Behind the vehicle's nose cap sits a loose ring that must stay centred yet slide fore and aft, because the plastic nose grows and shrinks with heat. Four posts carry it from a bulkhead.

Take the bulkhead's front face as datum. The bulkhead is acetal, 12 mm thick, with 9.1 mm holes at 86 mm radius. The ring is also 12 mm thick, with 8.2 mm holes in line with those; its near face lies 76 mm ahead of the datum at 20 °C and moves about 3 mm aft at -10 °C and nearly 5 mm forward at 65 °C, in the sun. Ring and cap weigh under 1 kg together. Behind the bulkhead there is room for a screw head. The posts stand in sea water. Eight are needed a year.

The load is tiny, so the fits decide the shape. The post is turned from 316 bar and passivated.

Its body is 12 mm across and 73 mm long, which leaves 3 mm before the ring would touch the shoulder. At -10 °C the ring takes up practically all of that, so a nose moulded slightly short would press it against the shoulders. The body should be 71 mm long and the pin 15 mm, which gives 2 mm to spare and leaves the tip where it is. As drawn: An 8 mm pin, 13 mm long, enters the ring's 8.2 mm hole by 10 mm. With the ring 5 mm further forward, 5 mm still engages. The pin's end is chamfered to find the hole.

At the other end a 9 mm spigot passes through the bulkhead. It is exactly 12 mm long, so a screw and washer from behind pull against steel; clamped acetal would creep and let the post work loose. The M6 thread is 17 mm deep and runs up through the spigot into the body.

The model, in CadQuery:

```python
"""Ring post."""

import cadquery as cq

PITCH = {2: 0.4, 2.5: 0.45, 3: 0.5, 4: 0.7, 5: 0.8, 6: 1, 8: 1.25, 10: 1.5, 12: 1.75}  # ISO 261 coarse
CLEAR = {2: 2.4, 2.5: 2.9, 3: 3.4, 4: 4.5, 5: 5.5, 6: 6.6, 8: 9}  # ISO 273 medium
RUN_OUT = 2.5  # pitches of drilled hole under a blind thread
LEAD_IN = 0.5
BULKHEAD_T = 12
SPACER_D = 12
TAIL_SLEEVE = (CLEAR[6], 9)
POST_L = 73
POST_PIN_D = 8
POST_PIN_L = 13
POST_THREAD = 17


def make_ring_post():
    """z = 0 is its shoulder on the fore bulkhead."""
    d, pitch = 6, PITCH[6]
    spigot = (
        cq.Workplane("XY")
        .circle(TAIL_SLEEVE[1] / 2)
        .extrude(-BULKHEAD_T)
        .faces("<Z")
        .edges()
        .chamfer(0.3)
    )
    pin = (
        cq.Workplane("XY", origin=(0, 0, POST_L))
        .circle(POST_PIN_D / 2)
        .extrude(POST_PIN_L)
        .faces(">Z")
        .edges()
        .chamfer(LEAD_IN)
    )
    return (
        cq.Workplane("XY")
        .circle(SPACER_D / 2)
        .extrude(POST_L)
        .union(spigot)
        .union(pin)
        .faces("<Z")
        .workplane()
        .hole(d, POST_THREAD)
        .faces("<Z")
        .workplane()
        .hole(d - pitch, POST_THREAD + RUN_OUT * pitch)
    )


result = make_ring_post()
```
